- Carries the electrical units of a battery vehicle inside a sealed box, so that they can be wired on the bench and lowered in together.
- Datum: the box's centre, x lengthwise, y across.
- Rests on four bosses at x = −83 and 101, y = ±82, with M4 threads 7.5 mm deep. The boss tops are 6 mm above the floor.
- Units with M4 threads below, 8 mm deep, screwed from underneath: motor controller at (−38, 44) and (82, 44), contactor at (−83, 48) and (−57, 48), relay at (−85, 0) and (−65, 0).
- Circuit board on four pressed-in M3 standoffs at x = −52 and 88, y = −79 and −9. They need 4.2 mm holes.
- Room: x from −95 to 113, y ±92.
- Load: about 0.6 kg, with road shocks. Dry.
- Ten a year.

Everything here lies in one plane, so a flat laser-cut sheet is enough. I make it 200 × 176 mm, centred 9 mm forward of the box's centre. That covers all the hole positions and leaves room at the walls.

The sheet is 1.5 mm 5052 aluminium. M4 × 8 screws then reach 6.5 mm into the bosses and units, short of the bottom of either thread. Heads of 2.2 mm under the plate fit in the 6 mm above the floor. Aluminium also spreads the motor controller's heat.

Ten holes of 4.5 mm take the screws, four for the bosses and six for the units. Four of 4.2 mm take the standoffs. The corners have a radius of 3 mm. The plate is tumbled to break its edges, and stays bare because the box is sealed.

CAD program (CadQuery, mm):

```python
"""Mounting plate."""

import cadquery as cq

CLEAR = {2: 2.4, 3: 3.4, 4: 4.5, 5: 5.5, 6: 6.6, 8: 9}
SHEET = 1.5
TABLE_AT = (9, 0)
TABLE_SIZE = (200, 176)
TABLE_HOLES = (184, 164)
CONTROLLER_AT = (22, 44)
CONTROLLER_HOLES = 120
CONTACTOR_AT = (-70, 48)
CONTACTOR_HOLES = 26
RELAY_AT = (-75, 0)
RELAY_HOLES = 20
CONTROL_AT = (18, -44)
CONTROL_HOLES = (140, 70)


def pair(a, at=(0, 0)):
    """Two points a apart along x."""
    return [(at[0] + i * a / 2, at[1]) for i in (-1, 1)]


BOX_UNITS = [(CONTROLLER_AT, CONTROLLER_HOLES), (CONTACTOR_AT, CONTACTOR_HOLES), (RELAY_AT, RELAY_HOLES)]
UNIT_SCREWS = [p for at, span in BOX_UNITS for p in pair(span, at)]

result = (
    cq.Workplane("XY", origin=(*TABLE_AT, 0))
    .box(*TABLE_SIZE, SHEET, centered=(True, True, False))
    .edges("|Z")
    .fillet(3)
    .faces(">Z")
    .workplane(origin=(*TABLE_AT, 0))
    .rect(*TABLE_HOLES, forConstruction=True)
    .vertices()
    .hole(CLEAR[4])
    .faces(">Z")
    .workplane(origin=(0, 0, 0))
    .pushPoints(UNIT_SCREWS)
    .hole(CLEAR[4])
    .faces(">Z")
    .workplane(origin=(*CONTROL_AT, 0))
    .rect(*CONTROL_HOLES, forConstruction=True)
    .vertices()
    .hole(4.2)
)
```
